- The upper surface of the left wing panel on a 3 m training UAV.
- Datum: x out from the centreline, y aft from the root's leading edge, z from the chord plane, where it meets the lower skin.
- Wing shape: chord 330 to x = 520, then tapering to 170 at x = 1,410, with the leading edge moving aft by 45. The section is 13% thick with 2% camber.
- A tail boom's socket, 30 in diameter, lies on the chord plane at x = 495, from y = 170 aft.
- The aileron fills the last 55 of the chord from x = 610 outwards, on four hinges with 4.6 mm stems.
- Two 16 mm bolt posts come through at x = 72.5, y = 40 and 220.
- Ribs, webs and stringers inside leave no unsupported strip wider than 52.
- Air load at 4 g: about 900 Pa.
- Full sun. 20 a year.

The skin must hold the section's shape, while the frame inside carries the bending. At 0.8 mm of ASA, the widest strip of 52 mm sags by less than 1 mm at 4 g, even with its edges free to turn. That is enough, and the skin weighs about 0.3 kg. ASA stands the sun, and vacuum forming gives the whole 1,410 mm panel in one piece from one plug.

To come off that plug, the skin must have no undercut. It ends on the chord plane, trimmed 0.09 mm short, so that its edge is cut flat and meets the lower skin on one plane. The price is a wing without twist towards the tip.

Where the wing gets thinner than the boom socket, the skin swells into a half-round blister, 0.15 mm clear for glue. The aileron's bay starts at x = 608, and its walls lean by 5° for release. The rear wall also closes the section ahead of the hinges, with holes of 4.7 mm for their stems. The bolt posts get holes of 17 mm, so the bolts never bear on the sheet.

The model, in FreeCAD:

```python
"""Left upper wing skin."""

from math import atan2, cos, degrees, pi, radians, tan

import FreeCAD as App
import Part
from FreeCAD import Vector

BOND = 0.15  # glue line
TRIM = 0.09  # formed skins end this far short of a seam
PANEL_END = 1410
KINK = 520
ROOT_CHORD, TIP_CHORD, TIP_LEAD = 330, 170, 45
THICKNESS, CAMBER = 0.13, 0.02
SKIN, TRAILING_EDGE = 0.8, 1.2
FLAP = 55
FLAP_T = 12
HINGE_Z = 3
HINGE_GAP = 1.2
HINGE_D = 4.6
HINGE_INSET = 30
AILERON_IN, AILERON_END_GAP = 610, 2
STRAP_X = 72.5
WING_BOLTS = (40, 220)
POST_D = 16
WALL_DRAFT = 5
BOOM_X = 495
SOCKET_D = 30
SOCKET_Y = (170, 560)
BELLY_Y, FAIRING_NOSE = SOCKET_Y[0] + 8, 55  # where the blister's nose reaches full width, the nose's length


HOLE_LEAD = 6  # a drill starts this far off a curved skin


def drills(holes):
    """The room that each drill sweeps."""
    return [Part.makeCylinder(d / 2, depth + HOLE_LEAD, point - axis * depth, axis) for point, axis, d, depth in holes]


SWEEP = degrees(atan2(ROOT_CHORD - TIP_LEAD - TIP_CHORD, PANEL_END - KINK))  # of the hinge line, forward
DROOP = degrees(atan2(HINGE_Z, FLAP))
FOIL_STEPS = [k / 18 for k in range(19)]


def naca_half(u):
    """Half the thickness of a four-digit section of unit chord and unit thickness."""
    return 5 * (0.2969 * u**0.5 - 0.126 * u - 0.3516 * u**2 + 0.2843 * u**3 - 0.1015 * u**4)


def naca(u):
    mean = CAMBER * (1 - ((u - 0.4) / (0.4 if u < 0.4 else 0.6)) ** 2)
    return mean + THICKNESS * naca_half(u)


def foil(t, lead, chord):
    """The upper section from its leading edge (t = 0) to the hinge line (1), where it meets the flap strip."""
    run = 1 - cos(pi * t / 2)
    fixed = chord - FLAP
    blend = HINGE_Z + FLAP_T / 2 - chord * naca(fixed / chord)
    return Vector(lead + fixed * run, chord * naca(fixed * run / chord) + blend * run**3, 0)


def under(curve, t, inset):
    """The point inset under a section's upper curve."""
    along = (curve(t + 1e-4) - curve(max(t - 1e-4, 0))).normalize() if t else Vector(0, 1, 0)
    return curve(t) + Vector(along.y, -along.x, 0) * inset


def taper(x):
    return max(x - KINK, 0) / (PANEL_END - KINK)


def wing_point(x, t, inset=0.0):
    share = taper(x)
    return under(lambda t: foil(t, 0, ROOT_CHORD) * (1 - share) + foil(t, TIP_LEAD, TIP_CHORD) * share, t, inset)


def hinge_y(x):
    return wing_point(x, 1).x


def wing_z(x, y):
    """The height of the upper surface."""
    if y > hinge_y(x):
        start = wing_point(x, 1).y
        return start + (TRAILING_EDGE - start) * (y - hinge_y(x)) / FLAP
    low, high = 0, 1
    for _ in range(24):
        t = (low + high) / 2
        low, high = (t, high) if wing_point(x, t).x < y else (low, t)
    return wing_point(x, t).y


def half_section(x, inset):
    nose = [Vector(x, p.x, p.y) for p in (wing_point(x, t, inset) for t in FOIL_STEPS)]
    tail = hinge_y(x) + FLAP - inset
    edge = [(0, TRAILING_EDGE - inset)] if inset else [(0.5, TRAILING_EDGE + 0.05), (0, TRAILING_EDGE - 0.5)]
    corners = [nose[-1], *(Vector(x, tail - ahead, z) for ahead, z in edge), Vector(x, tail, 0), nose[0]]
    curve = Part.BSplineCurve()
    curve.interpolate(Points=nose, Parameters=FOIL_STEPS)
    return Part.Wire([curve.toShape(), *(Part.LineSegment(a, b).toShape() for a, b in zip(corners, corners[1:]))])


def wing_body(inset=0.0, past=0.0):
    """The solid half of the left panel above the chord plane, with the boom's blister and the aileron's bay."""
    inner, outer = AILERON_IN - AILERON_END_GAP, PANEL_END + 30
    radius = SOCKET_D / 2 + BOND + SKIN - inset
    panel = Part.makeLoft([half_section(x, inset) for x in (-past, KINK, PANEL_END + past)], True, True)

    sections = []
    for z in (-1, 30):
        wall = inset + z * tan(radians(WALL_DRAFT))
        corners = [Vector(x, hinge_y(x) - HINGE_GAP - wall, z) for x in (inner - wall, outer)]
        corners += [Vector(outer, 2 * ROOT_CHORD, z), Vector(inner - wall, 2 * ROOT_CHORD, z)]
        sections.append(Part.makePolygon(corners + corners[:1]))
    bay = Part.makeLoft(sections, True, True)

    tip = Vector(BOOM_X, BELLY_Y - FAIRING_NOSE + inset, 0)
    shoulder = Vector(BOOM_X + radius, BELLY_Y, 0)
    nose = Part.ArcOfEllipse(Part.Ellipse(tip, shoulder, Vector(BOOM_X, BELLY_Y, 0)), 0, pi / 2)
    waist_end = Vector(BOOM_X + radius, ROOT_CHORD - 20, 0)
    waist = Part.BSplineCurve()
    waist.interpolate(Points=[shoulder, waist_end], InitialTangent=Vector(0, 1, 0), FinalTangent=Vector(0, 1, 0))
    corners = [waist_end, Vector(BOOM_X + radius, ROOT_CHORD + past, 0), Vector(BOOM_X, ROOT_CHORD + past, 0), tip]
    lines = [Part.LineSegment(a, b).toShape() for a, b in zip(corners, corners[1:])]
    profile = Part.Face(Part.Wire([nose.toShape(), waist.toShape(), *lines]))
    blister = profile.revolve(Vector(BOOM_X, 0, 0), Vector(0, -1, 0), 180)

    return panel.cut(bay).fuse(blister).removeSplitter()


AILERON = App.Placement(
    Vector(AILERON_IN, hinge_y(AILERON_IN), HINGE_Z),
    App.Rotation(Vector(0, 0, 1), -SWEEP) * App.Rotation(Vector(1, 0, 0), -DROOP),
)
AILERON_LENGTH = (PANEL_END - AILERON_END_GAP - AILERON_IN) / cos(radians(SWEEP))
AILERON_HINGES = [HINGE_INSET + (AILERON_LENGTH - 2 * HINGE_INSET) * k / 3 for k in range(4)]


def hinge_holes(flap, hinges, depth):
    """Holes for the hinges' fixed stems, drilled forward from the hinge line."""
    axis = flap.Rotation.multVec(Vector(0, 1, 0))
    return [(flap.multVec(Vector(x, 0, 0)), axis, HINGE_D + 0.1, depth) for x in hinges]


def wing_skin_holes():
    posts = [(Vector(STRAP_X, y, wing_z(STRAP_X, y) + 3), Vector(0, 0, 1), POST_D + 1, 9) for y in WING_BOLTS]
    return [*posts, *hinge_holes(AILERON, AILERON_HINGES, 6)]


def bay_edge():
    """The corner that the sheet rounds off where the aileron's bay begins."""
    x, sections = AILERON_IN - AILERON_END_GAP, []
    for y in (hinge_y(x) - 1, hinge_y(x) + FLAP + 1):
        z = wing_z(x, y)
        wall = x - z * tan(radians(WALL_DRAFT))
        corners = [Vector(wall + dx, y, z + dz) for dx, dz in ((-0.9, 0.4), (0.4, 0.4), (0.4, -0.9))]
        sections.append(Part.makePolygon(corners + corners[:1]))
    return Part.makeLoft(sections, True, True)


def wing_skin():
    outside, room = wing_body(), wing_body(SKIN, 3)
    skin = outside.cut(room).cut(bay_edge())
    skin = skin.common(Part.makeBox(PANEL_END - 2 * TRIM, 3 * ROOT_CHORD, 60, Vector(TRIM, -1.5 * ROOT_CHORD, TRIM)))
    return skin.cut(drills(wing_skin_holes()))


result = wing_skin()
Part.show(result)
```
